- Second support of a robot's elbow shaft: it fills the gap between the stepped shaft and the lower arm's ear, and passes the clamp load from one bearing set to the next.
- Datum: the joint's middle plane, mm outward along the axis.
- Inner ring of the forearm's bearing ends at 80.25 (bore 50). Inner ring of the next bearing begins at 168 (bore 40).
- Ear: 108 to 150, bore 60 H7.
- Lip seals: one for a 60 land at 92 to 100, one for a 50 land at 160 to 167. The sleeve is pushed through the first; the second is pushed over it.
- Shaft: ground 50 up to 146, then ground 40, both drawn 0.02 under size.
- Loads: 38 kN into the ear, 15 kN of clamping along the axis.
- Yearly need: 150.

The sleeve reaches from ring to ring, 87.75 mm, and follows the shaft inside and the seals outside.

Outside it is 60 mm as far as 154, just past the ear, then 50 mm. Inside it is 50 mm as far as 148, then 40 mm. The inner step lies 2 mm beyond the shaft's, so the sleeve presses on the rings and not on the shaft. The wall is 5 mm in both parts.

Both ends have 25° cones, down to 56.1 and 46.4 mm, so that neither seal's lip is cut. The smaller end still has 370 mm² of face. The bearing ring's own 1 mm chamfer leaves 305 mm² of it in contact, which 15 kN loads with about 49 N/mm². In the ear, 38 kN on 60 × 42 mm is 15 N/mm².

It is turned from heat-treated 42CrMo4 bar. The bore is ground first, then the outside on a mandrel, so both run true. As drawn, the sleeve has 0.02 mm of play in the ear and 0.04 mm on the shaft.

CAD program (build123d, mm):

```python
"""Elbow sleeve."""

import math
from collections import namedtuple
from build123d import *

EDGE = 0.5  # chamfer on turned and cut edges
LEAD = 1  # lead-in of bored seats
PITCH = {4: 0.7, 5: 0.8, 6: 1, 8: 1.25, 10: 1.5, 12: 1.75, 16: 2, 20: 2.5}
SLIDE = 0.02  # play of a ground shaft of g6
Turned = namedtuple("Turned", "start outside inside leads", defaults=[[], []])
SEAL_NOSE, SEAL_LEAD = {50: 46.4, 60: 56.1, 70: 65.8, 75: 70.7}, 25  # DIN 3760: the diameter from which a land's lead-in cone rises, and its angle
Taper = namedtuple("Taper", "bore od wide cone cup angle lean apex reach")
TAPER_32210 = Taper(50, 90, 24.75, 23, 19, 15.996, 14.12, -126.58, 143.474)
EAR = 35
EYE = 70
PIN_D = 50
EYE_LIP = 10
CAP_SPIGOT = 8
SHAFT_D = 60
LEVEL_EAR = (193, 193 + EAR)  # the ears of the levelling link
ELBOW_FORK = (108, 150)
ELBOW_HUB = (150, 90)
CONE_BACK = CAP_SPIGOT + TAPER_32210.wide  # from a hub's face to the two ends of the inner ring
CONE_FRONT = CONE_BACK - TAPER_32210.cone
TRIANGLE_CONE = LEVEL_EAR[1] - EYE + EYE_LIP
ELBOW_CONE = ELBOW_HUB[1] - CONE_FRONT
ELBOW_SLEEVE = Turned(ELBOW_CONE, [(SHAFT_D - SLIDE, ELBOW_FORK[1] + 4), (PIN_D - SLIDE, TRIANGLE_CONE)], [(50 + SLIDE, ELBOW_FORK[1] - 2), (40 + SLIDE, TRIANGLE_CONE)], [ELBOW_CONE, TRIANGLE_CONE])


def profile(start, steps, bore=False, leads=()):
    """The corners (diameter, z) of a row of cylinders, with their sharp edges broken, and cones where they enter a seal."""
    way, points, z0 = 1 if bore else -1, [], start
    for k, (d, z1) in enumerate(steps):
        for neighbour, z, inward in ((k - 1, z0, 1), (k + 1, z1, -1)):
            if 0 <= neighbour < len(steps) and (steps[neighbour][0] - d) * way <= 4 * EDGE:
                points.append((d, z))
            else:
                nose, angle = (SEAL_NOSE[round(d)], SEAL_LEAD) if z in leads else (d + 2 * way * EDGE, 45)
                points += [(nose, z), (d, z + inward * abs(d - nose) / 2 / math.tan(math.radians(angle)))][::inward]
        z0 = z1
    return points


def outline(points, plane=Plane.XY, corner=0):
    """A closed polygon, drawn anticlockwise, with rounded corners."""
    area = sum(a[0] * b[1] - b[0] * a[1] for a, b in zip(points, [*points[1:], points[0]]))
    with BuildSketch(plane) as sketch:
        Polygon(*(points if area > 0 else points[::-1]), align=None)
        if corner:
            fillet(sketch.vertices(), corner)
    return sketch.sketch


def half_section(piece):
    inside = profile(piece.start, piece.inside, bore=True) or [(0, piece.start), (0, piece.outside[-1][1])]
    if inside[-1][1] < piece.outside[-1][1]:  # a blind bore has a flat floor
        inside[-2:] = [piece.inside[-1], (0, piece.inside[-1][1]), (0, piece.outside[-1][1])]
    return outline([(d / 2, z) for d, z in profile(piece.start, piece.outside, leads=piece.leads) + inside[::-1]], Plane.XZ)


def hole_section(holes):
    r, deep = holes.d / 2, -holes.depth
    if holes.kind == "tapped":  # the tap drill goes two pitches further
        core, floor = r - PITCH[holes.d] / 2, deep - 2 * PITCH[holes.d]
        side = [(r, 1), (r, deep), (core, deep), (core, floor)]
    elif holes.kind in ("bored", "countersunk"):
        lead = LEAD if holes.kind == "bored" else r
        side = [(r + lead, 0), (r, -lead), (r, deep)]
    else:
        side = [(r, 0), (r, deep)]
    return outline([(0, side[0][1]), *side, (0, side[-1][1] - 0.6 * r * (holes.kind == "pointed"))], Plane.XZ)


def drill(rows):
    """Cuts rows of holes into the part that is being built."""
    for holes in rows:
        tool = Solid.revolve(hole_section(holes).face(), 360, Axis.Z)
        add([holes.face.location * Pos(*spot) * tool for spot in holes.spots], mode=Mode.SUBTRACT)


piece = ELBOW_SLEEVE
holes = ()

with BuildPart() as part:
    revolve(half_section(piece), Axis.Z)
    drill(holes)

result = part.part
```
